A short link that steers the elbow of a toy's walking leg.
- Fixed pivot: a pin with a 5.5 mm shoulder, 3.4 mm long between the frame's boss and the pin's flange.
- Elbow, 18 mm away: a 3.6 mm stud on the connecting rod, with two lugs 5.4 mm over their tips and 1.8 mm wide, lying along the rod. There is 3.4 mm between rod and lugs.
- In walking the rod stands at 40 to 81 degrees to this link, and must not come off.
- The link swings about 40 degrees, 103 times a minute.
- Force along the link: allow 36 N, push or pull, for a jammed leg; harder jams are left to a stall test.
- A child fits it without tools. It is used on both hands of leg.
- 800,000 a year.

Both neighbours leave 3.4 mm, so the eyes are 3 mm thick and have 0.4 mm of side play in all. The blade between them is 5.6 × 2 mm.

The elbow eye is 3.8 mm, with a key slot 5.7 × 2.1 mm along the link. The rod's lugs pass only when the two links lie in line, 40 degrees from the nearest walking angle. The other eye is a plain 5.7 mm hole for the pin's shoulder.

The force is only push and pull. Beside the pin the section is (9.2 − 5.7) × 3 = 10.5 mm², so 36 N gives 3.4 MPa on average. The weak place is the elbow eye's end, where the key slot leaves 1.15 mm. As a beam across the eye it sees 36 × 3.8/8 = 17 N mm over 0.66 mm³, or 26 MPa. Moulded ABS stands both.

I draft the outer sides both ways from the middle plane. The link is then the same from either side, and one shape serves both hands.

The model, in build123d:

```python
"""Lower rocker."""

from build123d import *

DRAFT = 1
PLAY = 0.2  # on the diameter of a moulded pivot, and between links
LOWER_L = 18
LEG_T = 3
STUD_D = 3.6
LUG_L = 5.4
LUG_W = 1.8
KEY_PLAY = 0.3
BLADE_T = 2
ELBOW_D = 8
BIG_EYE_D = 9.2
LOWER_W = 5.6
SHOULDER_D = 5.5


def keyed_eye(angle=0):
    with BuildSketch() as eye:
        Circle((STUD_D + PLAY) / 2)
        SlotOverall(LUG_L + KEY_PLAY, LUG_W + KEY_PLAY, rotation=angle)
    return eye.sketch


with BuildPart() as rocker:
    with BuildSketch():
        Rectangle(LOWER_L, LOWER_W, align=(Align.MIN, Align.CENTER))
    extrude(amount=BLADE_T / 2, both=True, taper=2 * DRAFT)
    with BuildSketch():
        Circle(BIG_EYE_D / 2)
        with Locations((LOWER_L, 0)):
            Circle(ELBOW_D / 2)
    extrude(amount=LEG_T / 2, both=True, taper=2 * DRAFT)
    Cylinder((SHOULDER_D + PLAY) / 2, LEG_T, mode=Mode.SUBTRACT)
    extrude(Pos(LOWER_L, 0) * keyed_eye(), LEG_T, both=True, mode=Mode.SUBTRACT)

result = rocker.part
```
